A robot's upper arm is a tube. This part joins its lower end to the shoulder joint.

Datum: the joint's mouth face z = 0, with z along the tube.

- Joint mouth: 166 mm bore, 25 mm deep, 184 mm outside. Sixteen countersunk M8 × 25 screws come in radially at z = −13. A notch at z = −7, midway between two of these screws, takes a 6 mm pin.
- Arm tube, aluminium: 145 mm outside, bored to 135 mm for 46 mm. Its end is at z = 40, and eight countersunk M6 × 14 screws come in at z = 62.5, evenly spaced, the nearest two 22.5° either side of the notch.
- Three 5 mm cables run through the middle.
- Load: 1,800 N m of bending or twist, reversing at every pick.
- The part between mouth and tube is in plain view, and gets knocked.
- 400 a year.

Both neighbours are round and on one axis, so this is a turned part. I start from thick-walled 6061 tube, because a solid bar of 184 mm would mostly become chips.

The spigot is 24 mm long with a 17 mm wall, two diameters of thread for the M8 screws. A pin pressed in beside them clocks it in the mouth's notch.

The plug is 134.8 mm across and 45 mm long. It leaves 0.1 mm all round for adhesive, and the eight M6 screws back up the bond. Its wall is 8 mm. Through the threads the section modulus is about 84,000 mm³, so 1,800 N m gives 21 MPa, low enough for a load that reverses all day.

Between the two, a collar tapers from the mouth's 184 mm to 149 mm, which carries the load down to the tube without a sharp step and covers the tube's sawn end. The bore narrows from 132 to 118.8 mm and leaves the cables ample room. Black anodising protects the visible part.

CAD program (CadQuery, mm):

```python
"""Shoulder fitting."""

import cadquery as cq

GLUE = 0.1
TIGHT = 0.03
EDGE = 0.5  # lead-in on every turned edge
TUBE_SCREWS = 8
PLUG_L = 45

# The large joint's mouth
branch_d = 184
spigot_d, spigot_l, spigot_wall = 166, 24, 17
radial_m, radial_count = 8, 16
pin_d = 6  # clocks the spigot
screw_z = -(spigot_l / 2 + 1)  # radial screws, from the mouth
spigot_play = round(spigot_d / 2000, 2)
pin_z = -pin_d - 1

# The upper arm's tube
tube_d, tube_wall = 145, 5
tube_screw, plug_wall = 6, 8
SHOULDER_FITTING_L = 40


def radial_holes(d, surface_d, wall, z, count, start=0):
    """Cutters through the wall of a round face, spaced evenly about Z."""
    cutter = cq.Solid.makeCylinder(d / 2, wall + 3, cq.Vector(1, 0, 0), cq.Vector(-1, 0, 0))
    return (
        cq.Workplane("XY", origin=(0, 0, z))
        .polarArray(surface_d / 2, start, 360, count)
        .eachpoint(lambda place: cutter.moved(place), useLocalCoordinates=True)
    )


def make_fitting(length):
    """A spigot for a mouth at z = 0, a collar, and a plug for the tube."""
    plug_d = tube_d - 2 * tube_wall - 2 * GLUE
    end = length + PLUG_L
    spigot_r = (spigot_d - spigot_play) / 2
    hollow_r = spigot_d / 2 - spigot_wall
    branch_r = branch_d / 2
    collar_r = (tube_d + 4) / 2
    plug_r = plug_d / 2
    bore_r = plug_r - plug_wall

    profile = [
        # spigot
        (hollow_r + EDGE, -spigot_l),
        (spigot_r - EDGE, -spigot_l),
        (spigot_r, -spigot_l + EDGE),
        (spigot_r, 0),
        # collar
        (branch_r - EDGE, 0),
        (branch_r, EDGE),
        (branch_r, 10),
        (collar_r, length - 4),
        (collar_r, length - EDGE),
        (collar_r - EDGE, length),
        # plug
        (plug_r, length),
        (plug_r, end - EDGE),
        (plug_r - EDGE, end),
        # inside
        (bore_r + EDGE, end),
        (bore_r, end - EDGE),
        (bore_r, length - 6),
        (hollow_r, 0),
        (hollow_r, -spigot_l + EDGE),
    ]

    return (
        cq.Workplane("XZ")
        .polyline(profile)
        .close()
        .revolve(360, (0, 0, 0), (0, 1, 0))
        .cut(radial_holes(radial_m, spigot_d, spigot_wall, screw_z, radial_count, 180 / radial_count))
        # between two of the spigot's screws
        .cut(radial_holes(pin_d - TIGHT, spigot_d, spigot_wall, pin_z, 1))
        .cut(radial_holes(tube_screw, plug_d, plug_wall, length + PLUG_L / 2, TUBE_SCREWS, 180 / TUBE_SCREWS))
    )


result = make_fitting(SHOULDER_FITTING_L)
```
